This part closes the front of a robot's chest and carries its display. Datum: the waist axis at the chest's middle; heights go up from it.

- Two support plates have their front edges 27 mm ahead, with M3 threads 79.5 mm to each side at heights of 62 and 322.
- A rear cover meets this one at the middle plane.
- Display: visible area 96 × 176 mm, centred at 204, with four M5 threads on 138 × 176. Its camera is 57 mm to the robot's left at 267.
- Neck: a 38 mm round column, hinged at 330, which tips forward until level.
- Waist gearbox: 82 mm wide; its upper corners reach up to 71 mm from the axis. The chest swings 105° each way round it.
- Shoulder caps are screwed on from behind with 2.9 mm tapping screws, 129 mm to each side at 275 and 325.
- 10 a year.

At ten a year the cover is folded sheet: 5052 aluminium, 1.52 mm, laser cut with every opening and bent on a brake. It widens from 216 mm at the foot to 278 mm at the shoulders.

Edges at the top, at the waist notch's sides and at the outer sides up to a height of 250 fold back by 28.2 mm. They end 0.3 mm short of the middle plane, so the rear cover can close without touching. These folds also stiffen a panel that the display's window weakens. Above 250 the outer sides have no fold, as the shoulder caps close them.

The neck's notch is 41 mm wide and starts at 309. The level column comes down to 311, so 2 mm remain. Because the column is round, the notch's corners can have an 11 mm radius. At the waist a notch 98 mm wide reaches up to 87, 8 mm clear of the gearbox on each side.

The display's screws pass 5.5 mm holes and its camera looks through a 5 mm one. The M3 screws and the shoulder caps' tapping screws have 3.4 mm holes.

CAD program (FreeCAD, mm):

```python
"""Chest front cover, lying on its back: x is to the robot's left, y is the height above the waist axis, and the front face is at z = 0, 28.52 ahead of that axis."""

import math
import FreeCAD as App
import Part
from FreeCAD import Vector


def atan(rise, run):
    return math.degrees(math.atan2(rise, run))


def both(points):
    """The points and their mirror images about x = 0."""
    return [(side * x, y) for side in (1, -1) for x, y in points]


def grid(across, along):
    return both([(across / 2, along / 2), (across / 2, -along / 2)])


SKIN = 1.52
PLATE_8 = 7.94
BEND_R, RELIEF = 1.6, 1.6
CLEAR = {2: 2.4, 2.5: 2.9, 3: 3.4, 4: 4.5, 5: 5.5, 6: 6.6, 8: 9}
LINK_R = 27
COVER_Y = LINK_R + SKIN
COVER_FLANGE = COVER_Y - 0.3
CHEST_X = 75.5
CHEST_BOTTOM, CHEST_WIDEST, CHEST_TOP = (108, 44), (139, 250), 347
WAIST_NOTCH, NECK_NOTCH, CHEST_SCREWS_Z = (49, 87), (20.5, 309), (62, 322)
NECK_NOTCH_R = 11
SCREEN_Z = 204
SCREEN_WINDOW = (96, 176)
SCREEN_SCREWS = grid(138, 176)
SCREEN_EYE = (57, 63)
SHOULDER_SCREWS = [(129, 275), (129, 325)]
SETBACK = BEND_R + SKIN  # of a right-angle bend, from the sharp edge


def pierce(shape, points, d, reach=4):
    """Cuts round holes through the sheet at the points."""
    return shape.cut([Part.makeCylinder(d / 2, 2 * reach, Vector(x, y, -reach)) for x, y in points])


def outline_face(items):
    """A face from points and arcs; an arc is a (start, middle, end) list."""
    edges, first, last = [], None, None
    for item in items:
        start = item[0] if isinstance(item, list) else item
        if last is None:
            first = start
        else:
            edges.append(Part.LineSegment(last, start).toShape())
        last = start
        if isinstance(item, list):
            edges.append(Part.Arc(*item).toShape())
            last = item[2]
    edges.append(Part.LineSegment(last, first).toShape())
    return Part.Face(Part.Wire(edges))


def flange(a, b, depth):
    """A flange with its bend, folded back square about the sharp edge a to b of the front face; the sheet is to the right of that edge."""
    s = math.sqrt(0.5)

    def on_bend(r):
        return Vector(0, -SETBACK + r * s, -SETBACK + r * s)

    profile = outline_face([
        [Vector(0, -SETBACK, 0), on_bend(SETBACK), Vector(0, 0, -SETBACK)],
        Vector(0, 0, -depth),
        Vector(0, -SKIN, -depth),
        [Vector(0, -SKIN, -SETBACK), on_bend(BEND_R), Vector(0, -SETBACK, -SKIN)],
    ])
    flap = profile.extrude(Vector(math.dist(a, b), 0, 0))
    flap.Placement = App.Placement(Vector(a[0], a[1], 0), App.Rotation(Vector(0, 0, 1), atan(b[1] - a[1], b[0] - a[0])))
    return flap


CHEST_COVER_SCREWS = both([(CHEST_X + PLATE_8 / 2, z) for z in CHEST_SCREWS_Z])


def chest_edge(z):
    return (CHEST_BOTTOM[0] + (z - CHEST_BOTTOM[1]) * (CHEST_WIDEST[0] - CHEST_BOTTOM[0]) / (CHEST_WIDEST[1] - CHEST_BOTTOM[1]), z)


def half_sheet():
    """The flat right half of the sheet, up to its bend lines."""
    bottom = CHEST_BOTTOM[1]
    run, rise = CHEST_WIDEST[0] - CHEST_BOTTOM[0], CHEST_WIDEST[1] - bottom
    slant = math.hypot(run, rise)
    neck_x, neck_y = NECK_NOTCH
    waist_x, waist_y = WAIST_NOTCH
    r, s = NECK_NOTCH_R, math.sqrt(0.5)
    bend_x = waist_x + SETBACK
    relief_x = bend_x + RELIEF  # centre of the relief slot's round end
    face = outline_face([
        Vector(0, neck_y, 0),
        [Vector(neck_x - r, neck_y, 0), Vector(neck_x - r + r * s, neck_y + r - r * s, 0), Vector(neck_x, neck_y + r, 0)],
        Vector(neck_x, CHEST_TOP - SETBACK, 0),
        Vector(CHEST_WIDEST[0], CHEST_TOP - SETBACK, 0),
        Vector(CHEST_WIDEST[0], CHEST_WIDEST[1] + SETBACK * slant / run, 0),
        Vector(CHEST_BOTTOM[0] - SETBACK * slant / rise, bottom, 0),
        Vector(bend_x, bottom, 0),
        Vector(bend_x, waist_y - RELIEF, 0),
        [Vector(relief_x, waist_y - RELIEF, 0), Vector(relief_x + RELIEF / 2, waist_y - RELIEF / 2, 0), Vector(relief_x, waist_y, 0)],
        Vector(0, waist_y, 0),
    ])
    return face.extrude(Vector(0, 0, -SKIN))


def make_chest_rear_cover():
    bottom = CHEST_BOTTOM[1]
    half = half_sheet().multiFuse([
        flange((WAIST_NOTCH[0], bottom), (WAIST_NOTCH[0], WAIST_NOTCH[1] - RELIEF), COVER_FLANGE),
        flange(chest_edge(CHEST_WIDEST[1]), chest_edge(bottom + 0.6), COVER_FLANGE),
        flange((NECK_NOTCH[0], CHEST_TOP), (CHEST_WIDEST[0], CHEST_TOP), COVER_FLANGE),
    ])
    cover = half.fuse(half.mirror(Vector(0, 0, 0), Vector(1, 0, 0))).removeSplitter()
    return pierce(cover, CHEST_COVER_SCREWS + both(SHOULDER_SCREWS), CLEAR[3])


def cut_screen_openings(cover):
    width, height = SCREEN_WINDOW
    window = Part.makeBox(width, height, 8, Vector(-width / 2, SCREEN_Z - height / 2, -4))
    window = window.makeFillet(3, [e for e in window.Edges if e.BoundBox.ZLength > 7])
    cover = cover.cut(window)
    cover = pierce(cover, [(x, SCREEN_Z + y) for x, y in SCREEN_SCREWS], CLEAR[5])
    return pierce(cover, [(SCREEN_EYE[0], SCREEN_Z + SCREEN_EYE[1])], 5)


result = cut_screen_openings(make_chest_rear_cover())
Part.show(result)
```
